- A hand goes through this part before the user leans back on a stretching machine, so that a slipping grip is caught at the wrist.
- It hangs on a strap of webbing, 25 mm wide, that is threaded through its top and sewn to it.
- A hand up to 250 mm round must pass, with a 3 mm pad lying in the lower half.
- One wrist may have to take the whole pull of 500 N.
- Touches skin; sweat and disinfectant.
- Two on each machine, 4,000 a year.

For 250 mm of hand plus the pad, the loop measures about 280 mm round. It hangs 100 mm deep and 62 mm wide, with a round lower end where the wrist pulls.

Polyester webbing, 25 x 1.5 mm, is soft at the edges and far stronger than needed: two legs share the 500 N, and 250 N on 37.5 mm² is about 7 MPa in each. It is cut hot from the roll, so both selvedges stay whole.

The ends lap by 37.5 mm, one and a half widths, and are box-stitched. This lap lies in the flat top, where the strap passes through, and so keeps the thick seam away from the wrist.

The loop has no buckle to draw it tight. A hand that goes in freely may also come out, so this has to be tried with relaxed hands.

The part in CadQuery (millimetres):

```python
"""Wrist loop."""

import math

import cadquery as cq

WEB_W = 25
WEB_T = 1.5
WEB_R = 3
LAP = 1.6
WRIST_R = 31
WRIST_TOP = 24
WRIST_SHOULDER = 30
WRIST_H = 100
SEAM = 1.5 * WEB_W  # length of a box-stitched lap


def corner_arc(before, corner, after, radius):
    """End points of the arc that rounds a corner."""
    c = cq.Vector(*corner)
    u = (cq.Vector(*before) - c).normalized()
    v = (cq.Vector(*after) - c).normalized()
    setback = radius / math.tan(u.getAngle(v) / 2)
    start, end = c + u * setback, c + v * setback
    return (start.x, start.y), (end.x, end.y)


def wrist_line():
    middle = WRIST_R - WRIST_H
    right = [(-SEAM / 2, 0), (WRIST_TOP, 0), (WRIST_R, -WRIST_SHOULDER), (WRIST_R, middle)]
    left = [(-WRIST_R, middle), (-WRIST_R, -WRIST_SHOULDER), (-WRIST_TOP, -LAP), (SEAM / 2, -LAP)]
    a0, a1 = corner_arc(*right[:3], 2 * WEB_R)
    b0, b1 = corner_arc(*right[1:], WRIST_R)
    c0, c1 = corner_arc(*left[:3], WRIST_R)
    d0, d1 = corner_arc(*left[1:], 2 * WEB_R)
    return (
        cq.Workplane("XZ")
        .moveTo(*right[0])
        .lineTo(*a0)
        .tangentArcPoint(a1, relative=False)
        .lineTo(*b0)
        .tangentArcPoint(b1, relative=False)
        .lineTo(*right[-1])
        .threePointArc((0, -WRIST_H), left[0])
        .lineTo(*c0)
        .tangentArcPoint(c1, relative=False)
        .lineTo(*d0)
        .tangentArcPoint(d1, relative=False)
        .lineTo(*left[-1])
        .wire()
    )


result = (
    cq.Workplane("YZ", origin=(-SEAM / 2, 0, 0))
    .rect(WEB_W, WEB_T)
    .sweep(wrist_line())
)
```
